Job: close the rear end of an 8 mm pneumatic cylinder, airtight at 0.7 MPa, and come out again for service.

All depths run inward from the cap's outer face. A DIN 472 circlip for a 9 mm bore bears on that face. The housing measures 9.0 mm across to a step at 2.1 mm, where a 30° ramp leads the O-ring in, then 8.53 mm from 2.5 mm to 6.2 mm, where it narrows to the bore. The edge of an air drilling lies at 5.95 mm and must stay open. The piston comes no nearer than 6.4 mm in normal use. Sealing is by a bought nitrile O-ring, 6.8 x 1 mm.

No rod passes through this end, and no stop acts on it. Surroundings are dry and indoors at 0 to 60 °C. We fit 3,000 a year.

Air pushes on the 8.53 mm seat with 0.7 x 57.1 = 40 N, which a solid plug and a circlip hold easily. I turn it from 6061-T6 bar and anodise it, since the outer face is exposed.

The flange is 8.9 mm across and 2.0 mm thick. It ends 0.1 mm before the housing's step, so there is room to fit the circlip, and pressure then holds the cap against it.

The 8.45 mm spigot runs to 5.8 mm, which stops 0.15 mm short of the air drilling. Its O-ring groove is 1.3 mm wide with a 6.95 mm root. In the 8.53 mm seat this leaves 0.79 mm for a 1 mm cord, a squeeze of about a fifth. There is 1.2 mm of land before the groove and 1.3 mm behind it, including a 30° lead-in that helps the cap find its seat.

The outer face has nothing to grip. For service, shut off and vent the air, take off the end plate and the joint at the rod's front end, take out the snap ring in front of the rod cover, and draw rod, cover and piston out forwards. Then take out the circlip and push the cap out from inside with a blunt 6 mm plastic rod. Don't push it out with the piston, whose seal would be dragged over the edges of the air drilling and could be cut. Don't blow it out with compressed air.

CAD program (OpenSCAD, mm):

```openscad
// Rear cap. Z runs inward from its outer face.
//
// REAR_STEP and REAR_GROOVE run from the housing's rear end, 1.6 mm outside that face; CAP_X runs from the housing's front end.

$fn = 96;

LEAD_IN = 0.3;                              // chamfer where pieces go into one another
BODY_L = 64.5;
MOUTH_D = 9;
REAR_STEP = 3.7;
REAR_GROOVE = 0.8;
CLIP_T = 0.8;
FLANGE_D = 8.9;
SPIGOT_D = 8.45;
SEAT_PLAY = 0.1;                            // at the housing's step, while the air holds the cap against its circlip
ORING_ROOT = 6.95;
ORING_GROOVE_W = 1.3;
ORING_LAND = 1.2;                           // from a flange to its O-ring groove
CAP_X = BODY_L - REAR_GROOVE - CLIP_T;
CAP_L = 5.8;

// Half the section of a round piece from [diameter, z] corners, to revolve about Z.
module half_section(outline) {
    polygon([for (p = outline) [p[0] / 2, p[1]]]);
}

// The part of the cap that enters the 8.53 mm seat, with a 30 degree lead-in.
function spigot(z0, z1) = [
    [SPIGOT_D, z0],
    [SPIGOT_D, z1 - 0.5],
    [SPIGOT_D - tan(30), z1]
];

CAP_FLANGE = CAP_X - SEAT_PLAY - (BODY_L - REAR_STEP);
CAP_OUTLINE = concat(
    [[FLANGE_D - 2 * LEAD_IN, 0], [FLANGE_D, LEAD_IN], [FLANGE_D, CAP_FLANGE]],
    spigot(CAP_FLANGE, CAP_L)
);

// Section of a groove down to the diameter root, from z on.
module groove(root, z, width) {
    half_section([[root, z], [MOUTH_D, z], [MOUTH_D, z + width], [root, z + width]]);
}

rotate_extrude()
    difference() {
        half_section(concat([[0, 0]], CAP_OUTLINE, [[0, CAP_L]]));
        groove(ORING_ROOT, CAP_FLANGE + ORING_LAND, ORING_GROOVE_W);
    }
```
